- Foot of a lift ram's rod: guides it in the barrel and ends its stroke both ways.
- Rod: Ø36, with an M12 thread 34 mm deep in its lower end.
- Barrel: honed steel, Ø50 bore, full of oil at up to 160 bar.
- Stops: the ram's base below and the gland's face above, 920 mm apart. The stroke is 890 mm.
- With the ram fully down, the rod's end is 24 mm above the base.
- Gland face: a ring from Ø36 to Ø48.
- Oil must pass freely as the rod moves, at 0.1 m/s.
- The upper stop may see the rod's full 16.3 kN.
- One per truck, 600 a year.

Stops 920 mm apart and a stroke of 890 mm leave 30 mm for the collar. I turn it from cast iron bar, which slides well on the honed steel.

At 49.6 mm it has 0.2 mm a side in the bore: close enough to guide, loose enough for any tube. A socket 6 mm deep and 36.1 mm wide centres it on the rod. One countersunk M12 screw from below holds it, with its head sunk so that the flat face meets the base.

Four 4 mm holes on a 42 mm circle let oil through. With the gap round the rim they give about 80 mm², so 95 cm³/s passes at about 1.2 m/s. Outside and socket come from one chucking, which keeps them concentric.

Against the gland the top face bears on about 700 mm², or 23 MPa. Both rims are chamfered by 1 mm.

The model, in FreeCAD:

```python
"""Rod collar."""

import math

import FreeCAD as App
import Part
from FreeCAD import Vector

CLEARANCE = {4: 4.5, 5: 5.5, 6: 6.6, 8: 9, 10: 11, 12: 13.5}
BORE = 50
ROD = 36
COLLAR_L = 30
ROD_SOCKET = 6
COLLAR_D = BORE - 0.4

collar = Part.makeCylinder(COLLAR_D / 2, COLLAR_L)
rims = [e for e in collar.Edges if isinstance(e.Curve, Part.Circle)]
collar = collar.makeChamfer(1, rims)

socket = Part.makeCylinder(
    (ROD + 0.1) / 2, ROD_SOCKET, Vector(0, 0, COLLAR_L - ROD_SOCKET)
)

# For screws to ISO 10642.
screw_hole = Part.makeCylinder(CLEARANCE[12] / 2, COLLAR_L)
head_r = 1.12 * 12
countersink = Part.makeCone(head_r, 0, head_r)

cuts = [socket, screw_hole, countersink]
for i in range(4):
    angle = math.radians(45 + i * 90)
    pos = Vector(42 / 2 * math.cos(angle), 42 / 2 * math.sin(angle), 0)
    cuts.append(Part.makeCylinder(4 / 2, COLLAR_L, pos))

result = collar
for tool in cuts:
    result = result.cut(tool)
result = result.removeSplitter()

Part.show(result)
```
